- Sprung outer part of a badge press's closing die. It turns the print's margin and the edge of a 0.2 mm tinplate shell inwards under a plastic back.
- Heights are from the table. It slides on a pedestal 48.25 mm square with 4.1 mm corners, whose ledge, where the rim is squeezed, is 31.2 mm up.
- Pedestal grooves in front and behind: 6 wide, 3 deep, closed 20 mm up.
- The back is 48 mm square and must drop in centred.
- The upper die's nose, 65.8 mm square with 4.5 mm corners, seats 39 mm up. Its bore measures 51.2 mm at the corners.
- The frame must hold while the print turns in, then sink 6 mm and stand firm; up to 2 kN.
- Four springs on the table: 9.5 mm outside, 34 long fitted, 98 N together.
- A finger must reach the finished badge from behind.
- The raised upper die is 46 mm up.
- 1,500 a year.

Folding tinplate wears the edge that does it, so the frame is chromed C45 with a hardened, polished bevel. It is milled from solid, 75 mm square.

The bore is 48.4 mm, which centres the back with 0.2 mm a side and slides on the pedestal. Round its mouth runs a 1.5 mm bevel. It opens to 51.4 mm, 0.1 mm a side past the upper die's corners, so gathered print lands on it too. With the frame down, the bevel ends 0.3 mm above the ledge and the hem steps onto it.

Two ribs underneath, 67 x 11 and 6 high, stand on the table after 6 mm of travel. At 2 kN they press with only 1.4 MPa. The spring pockets lie between them, 22 mm deep.

M5 set screws in the pedestal's grooves stop the rise. A notch 20 mm wide and 6 deep opens the back wall for a finger and stops 0.5 mm short of the bevel.

The model, in FreeCAD:

```python
"""Crimp frame. Once its ribs stand on the table, its bevel folds the shell's edge under the back.

z = 0 is the underside between the ribs, 12 mm above the table at rest and 6 mm with the frame down.
"""

import FreeCAD as App
import Part
from FreeCAD import Vector

EDGE = 0.5
WIDTH = 75
SHELL = 50
SHELL_R = 5
BACK_W = 48
FRAME_R, POCKET_R = 5, 4.5
BACK_PLAY = 0.4
CRIMP_BORE = BACK_W + BACK_PLAY
LEAD_IN = 1  # chamfer round the top of the recess
RECESS, RECESS_H = 66, 3  # centres the upper die's nose
BEVEL = 1.5
NOTCH_W, NOTCH_H, NOTCH_LAND = 20, 6, 0.5  # a finger reaches the finished button through the back wall
CRIMP_H = 30
CRIMP_LIFT = 12
RIB_L, RIB_W, RIB_H, RIB_Y, RIB_R = 67, 11, 6, 31, 1
KEEPER_M = 5
KEEPER_H = 5.5
DIE_SPRING_X = 31
CRIMP_SPRING_Y = 17
POCKET_D = 10
DIE_SPRING_L = 34
NOTCH_Y = CRIMP_BORE / 2 + BEVEL + NOTCH_LAND + NOTCH_W / 2


def upright(edge):
    return abs(edge.tangentAt(edge.FirstParameter).z) > 0.5


def block(length, width, radius, z, height):
    box = Part.makeBox(length, width, height, Vector(-length / 2, -width / 2, z))
    return box.makeFillet(radius, [e for e in box.Edges if upright(e)])


def die_r(size):
    """The bore has its corners about the same centres as the shell, so that the gap is even all round."""
    return SHELL_R + (size - SHELL) / 2


def mouth(shape, size, z):
    """The edges of the opening of the given size in the level face at z."""
    reach = size / 2 + 0.1
    box = App.BoundBox(-reach, -reach, z - 0.1, reach, reach, z + 0.1)
    return [e for e in shape.Edges if box.isInside(e.CenterOfMass)]


frame = block(WIDTH, WIDTH, FRAME_R, 0, CRIMP_H)
frame = frame.makeChamfer(EDGE, [e for e in frame.Edges if not upright(e)])
frame = frame.cut(block(CRIMP_BORE, CRIMP_BORE, die_r(CRIMP_BORE), 0, CRIMP_H))
frame = frame.cut(block(RECESS, RECESS, POCKET_R, CRIMP_H - RECESS_H, RECESS_H))
frame = frame.makeChamfer(LEAD_IN, mouth(frame, RECESS, CRIMP_H))

spring_pockets = [
    Part.makeCylinder(POCKET_D / 2, DIE_SPRING_L - CRIMP_LIFT, Vector(x, y, 0))
    for x in (-DIE_SPRING_X, DIE_SPRING_X)
    for y in (-CRIMP_SPRING_Y, CRIMP_SPRING_Y)
]
keeper_holes = Part.makeCylinder(
    KEEPER_M / 2, 2 * WIDTH, Vector(0, -WIDTH, KEEPER_H), Vector(0, 1, 0)
)
for tool in spring_pockets + [keeper_holes]:
    frame = frame.cut(tool)

frame = frame.makeChamfer(BEVEL, mouth(frame, CRIMP_BORE, CRIMP_H - RECESS_H))

notch_r = NOTCH_W / 2
notch_z = CRIMP_H - NOTCH_H
notch_left = Vector(-notch_r, NOTCH_Y, notch_z)
notch_right = Vector(notch_r, NOTCH_Y, notch_z)
notch_end = Part.Arc(notch_left, Vector(0, NOTCH_Y - notch_r, notch_z), notch_right).toShape()
notch_sides = Part.makePolygon(
    [notch_right, Vector(notch_r, WIDTH, notch_z), Vector(-notch_r, WIDTH, notch_z), notch_left]
)
notch = Part.Face(Part.Wire([notch_end] + notch_sides.Edges)).extrude(Vector(0, 0, NOTCH_H))
frame = frame.cut(notch)

rib = block(RIB_L, RIB_W, RIB_R, -RIB_H, RIB_H)
for y in (-RIB_Y, RIB_Y):
    frame = frame.fuse(rib.translated(Vector(0, y, 0)))

result = frame.removeSplitter()
Part.show(result)
```
